Job: the hinged upright of a cabinet door, which frames an acrylic pane. Dimensions run from the door's front face, its right face and mid-height.

Corner pieces 25 mm wide and 21 mm deep, with an 8 mm radius on the outer front edge, stand 1,030 mm apart. Their pegs are 20.7 x 16.7 mm and 25 mm long. The pane is 4 mm thick, 501 mm wide and 1,026 mm high; its front lies 1.5 mm back and its edge 27 mm in. A rubber wedge behind it needs 2.5 mm, and 2.0 mm at its inner end. The door's top and bottom bars have the same groove; their 10 mm lips meet this bar's at 45° mitres, which are bonded airtight.

Three hinges sit on the right face at 0 and ±417 mm. Their leaves cover 8 to 19.8 mm back, with screw holes 14.2 mm back and 17 mm above and below each middle. The door weighs 4.5 kg, centred 280 mm from the pins. A gasket with a 7 mm adhesive foot runs down the back.

Service is indoors at -20 to 70 °C. Volume: 600 a year.

A hollow extrusion in 6063 keeps the door light and brings the pane's groove with it. The outside follows the corner pieces: 25 mm wide, 21 mm deep, with the same 8 mm front radius. That radius ends exactly where the hinge leaves begin, so they lie on a flat face. The back is flat too, for the gasket's foot.

The walls are 2 mm. This makes a bore of 21 x 17 mm, with 0.15 mm of glue room on each face of the pegs.

The groove is 10 mm deep and takes 8 mm of the pane. The 2 mm left over gives room for acrylic to grow more than aluminium: 47e-6 x 501 x 50 K = 1.2 mm across the width from 20 to 70 °C, shared by two edges. A nib on the inner lip holds the wedge.

Six 2.3 mm pilot holes take ST2.9 screws straight into the wall. The top hinge pulls with 45 N x 280 / 834 = 15 N, so no backing plate is needed.

CAD program (build123d, mm):

```python
"""Hinge stile. x runs in from the right face and y back from the front face, so z points down from mid-height."""

from build123d import *

HEIGHT = 1080
TUBE = 25
WALL = 2
LIP = 10
LIP_T, GROOVE, DIE_R = 1.5, 6.5, 0.5
NIB, NIB_L = 0.5, 1.2  # on the inner lip
LONG = HEIGHT - 2 * TUBE
DOOR_T, DOOR_R = 21, 8
MAGNET_T = 3
KEEPER_T = 1
DOOR_GAP = MAGNET_T + KEEPER_T
HINGE_HOLE_OUT, HINGE_HOLE_UP, HINGE_PITCH = 8.8, 17, 417
SCREW_PILOT = 2.3
HINGE_Y = DOOR_T + DOOR_GAP / 2
BOTH = (-1, 1)
X, Y, Z = Vector(1, 0, 0), Vector(0, 1, 0), Vector(0, 0, 1)
UP = (Align.CENTER, Align.CENTER, Align.MIN)
HINGE_HOLE_ZS = [k * HINGE_PITCH + s * HINGE_HOLE_UP for k in (-1, 0, 1) for s in BOTH]
STILE_HOLES = [((0, HINGE_Y - HINGE_HOLE_OUT, z), X, SCREW_PILOT) for z in HINGE_HOLE_ZS]
GROOVE_LIPS = [(TUBE + LIP, 0, DIE_R), (TUBE + LIP, LIP_T, DIE_R), (TUBE, LIP_T, 0), (TUBE, LIP_T + GROOVE, 0),
               (TUBE + LIP - NIB_L, LIP_T + GROOVE, 0), (TUBE + LIP - NIB_L, LIP_T + GROOVE - NIB, 0.4),
               (TUBE + LIP, LIP_T + GROOVE - NIB, DIE_R), (TUBE + LIP, 2 * LIP_T + GROOVE, DIE_R), (TUBE, 2 * LIP_T + GROOVE, DIE_R)]


def oblong(depth, inset, edge_r, least_r):
    """A line that runs round inside a tube's outline."""
    return [(inset, inset, max(edge_r - inset, least_r)), (TUBE - inset, inset, least_r),
            (TUBE - inset, depth - inset, least_r), (inset, depth - inset, least_r)]


def tube_section(depth, edge_r, grooves):
    """Outline and void of a bar with one groove, or with a second one square to it."""
    far_side = [(y, x, r) for x, y, r in GROOVE_LIPS[::-1]] if grooves == 2 else [(0, depth, DIE_R)]
    return [(0, 0, edge_r), *GROOVE_LIPS, (TUBE, depth, DIE_R), *far_side], oblong(depth, WALL, edge_r, DIE_R)


DOOR_SECTION = tube_section(DOOR_T, DOOR_R, 1)


def rounded(corners):
    with BuildSketch() as section:
        Polygon(*[c[:2] for c in corners], align=None)
        for x, y, radius in corners:
            if radius:
                fillet(section.vertices().sort_by_distance((x, y, 0))[0], radius)
    return section.sketch


section = DOOR_SECTION
length = LONG
holes = STILE_HOLES

with BuildPart() as piece:
    with BuildSketch():
        add(rounded(section[0]))
        add(rounded(section[1]), mode=Mode.SUBTRACT)
    extrude(amount=length / 2, both=True)
    for way in (X, Y):
        for end in BOTH:
            split(bisect_by=Plane(way * TUBE + Z * end * length / 2, z_dir=way + Z * end), keep=Keep.BOTTOM)
    for mouth, way, d in holes:
        with Locations(Plane(mouth, z_dir=way)):
            Cylinder(d / 2, 2 * WALL, align=UP, mode=Mode.SUBTRACT)

result = piece.part
```
